This part carries the magnet ring of a propeller motor on its shaft.

- Magnet ring: 98 mm bore, 44 mm long, bonded on. It must sit at a fixed place along the shaft, and its outside runs 0.6 mm from the stator.
- Shaft: stainless, 30.06 mm in diameter, with a 33 mm collar 4 mm behind the ring's rear end.
- Key: 8 mm wide, standing 3 mm out of the shaft.
- Torque: 14 N m rated, 38 N m peak, at 1,000 rpm in either direction.
- The motor runs in dry air inside a sealed can.
- Yearly need: four.

A 0.6 mm air gap leaves little room for a ring that sits off centre, so I turn the hub from one solid piece of 6061-T6. Its seat is 97.96 mm, which leaves only a thin film of adhesive in the 98 mm ring. At 38 N m that film sees 38,000 / 49 / (π × 98 × 44) = 0.06 MPa.

A flange of 104 mm, 4 mm thick, stops the ring at its place, and its back rests against the shaft's collar. The hub is 48 mm long in all.

The bore is 30.00 mm, so it shrinks on with 0.06 mm of grip. That needs a warming of about 90 K, plus some to spare for assembly. A keyway 3.3 mm deep clears the key's top by 0.3 mm. A small chamfer at the front leads in the ring.

The part in CadQuery (millimetres):

```python
"""Rotor hub. z runs to the rear: the hub lies from 18 to 66, and the magnet ring's rear end at 62."""

import cadquery as cq

STACK_Z = (20, 60)
ROTOR_BORE = 98
ROTOR_OVER = 2
HUB_BORE = 30
HUB_FLANGE_D = 104
HUB_FLANGE_T = 4
HUB_Z = (STACK_Z[0] - ROTOR_OVER, STACK_Z[1] + ROTOR_OVER + HUB_FLANGE_T)
MOTOR_KEY = (32, 8, 7)


def half_section(points):
    """The section of a round piece, from (diameter, z) pairs."""
    return cq.Workplane("XZ").polyline([(d / 2, z) for d, z in points]).close()


HUB_D, HUB_KEYWAY, HUB_KEYWAY_W = ROTOR_BORE - 0.04, HUB_BORE / 2 + 3.3, MOTOR_KEY[1] + 0.04
HUB_OUTSIDE = [(HUB_D - 2, HUB_Z[0]), (HUB_D, HUB_Z[0] + 1), (HUB_D, HUB_Z[1] - HUB_FLANGE_T), (HUB_FLANGE_D, HUB_Z[1] - HUB_FLANGE_T), (HUB_FLANGE_D, HUB_Z[1])]
HUB_INSIDE = [(HUB_BORE + 1, HUB_Z[0]), (HUB_BORE, HUB_Z[0] + 0.5), (HUB_BORE, HUB_Z[1])]

keyway = cq.Workplane("XY").box(HUB_KEYWAY, HUB_KEYWAY_W, 2 * HUB_Z[1] + 2, centered=(False, True, True))
hub = (
    half_section([*HUB_OUTSIDE, *reversed(HUB_INSIDE)])
    .revolve(360, (0, 0, 0), (0, 1, 0))
    .cut(keyway)
)

result = hub
```
